- The outermost tine of a folding row in a dishwasher rack: it holds a small dish, and the user pushes it to fold the whole row.
- Fixed to the rear of the row's turning wire, 3 mm thick and horizontal.
- Leans 16° along that wire, to the left on some rows and to the right on others.
- A soft cap slides 21.5 mm down over its top and adds 2.5 mm to its length.
- The capped top should be level with the other tines, 66.5 mm above the turning wire's axis.
- A finger pushes the cap with 5 N, and with up to 7.4 N on the stiffest rows.
- Alkaline water at 75 °C.
- Four per rack, 800,000 a year.

All the torque that folds the row goes through this one wire and its weld: 7.4 N × 66 mm is about 490 N mm. In 2.8 mm S355 wire that means some 220 MPa just above the weld, which is fine. The weld itself is the weak link. I expect it to start yielding near 370 N mm, so the stiffest rows must be tested.

To give the weld a straight seat, the lowest 7 mm stand upright, from 4 mm above the turning wire's axis to 3 mm below. The 16° bend comes above that. One flat bend means the same piece leans left or right, depending on how the jig holds it.

The stem is 62 mm long. With the cap's 2.5 mm its top comes to 66 mm, level with its neighbours. The upper end is plain, chamfered by 0.6 mm, so that the cap slides on; a bead would stop it. Cut and bent from coil, welded, then coated.

The model, in FreeCAD:

```python
"""Saucer lever, drawn with its stem upright and its knee at the origin.

In the rack the foot is upright and the stem leans 16 degrees; the knee is then 4 mm above the turning wire's axis.
"""

import FreeCAD as App
import Part
from FreeCAD import Vector
from math import cos, radians, sin, tan

TINE = 2.8
BEND = 1.5  # centre-line radius, in wire diameters
END_CHAMFER = 0.6  # lets the coat cover a cut end
LEAN = 16
SAUCER_LEVER = 62  # length above the knee
SAUCER_FOOT = 7


def tine_path(length, foot, angle, radius):
    """From the foot through the knee, which is the origin, up the z axis."""
    along_foot = Vector(sin(radians(angle)), 0, -cos(radians(angle)))
    half = radians(angle / 2)
    setback = radius * tan(half)  # from the knee to the ends of its bend
    bend_start = along_foot * setback
    bend_middle = Vector(radius * (1 - cos(half)), 0, setback - radius * sin(half))
    bend_end = Vector(0, 0, setback)
    return Part.Wire([
        Part.makeLine(along_foot * foot, bend_start),
        Part.Arc(bend_start, bend_middle, bend_end).toShape(),
        Part.makeLine(bend_end, Vector(0, 0, length)),
    ])


d, radius = TINE, BEND * TINE
path = tine_path(SAUCER_LEVER, SAUCER_FOOT, LEAN, radius)
up = Vector(-sin(radians(LEAN)), 0, cos(radians(LEAN)))  # along the foot, towards the knee
foot_end = up * -SAUCER_FOOT

profile = Part.Wire([Part.makeCircle(d / 2, foot_end, up)])
wire = path.makePipeShell([profile], True, False)
end_edges = [
    edge
    for face in wire.Faces
    if isinstance(face.Surface, Part.Plane)
    for edge in face.Edges
]
wire = wire.makeChamfer(END_CHAMFER, end_edges)

result = wire
Part.show(result)
```
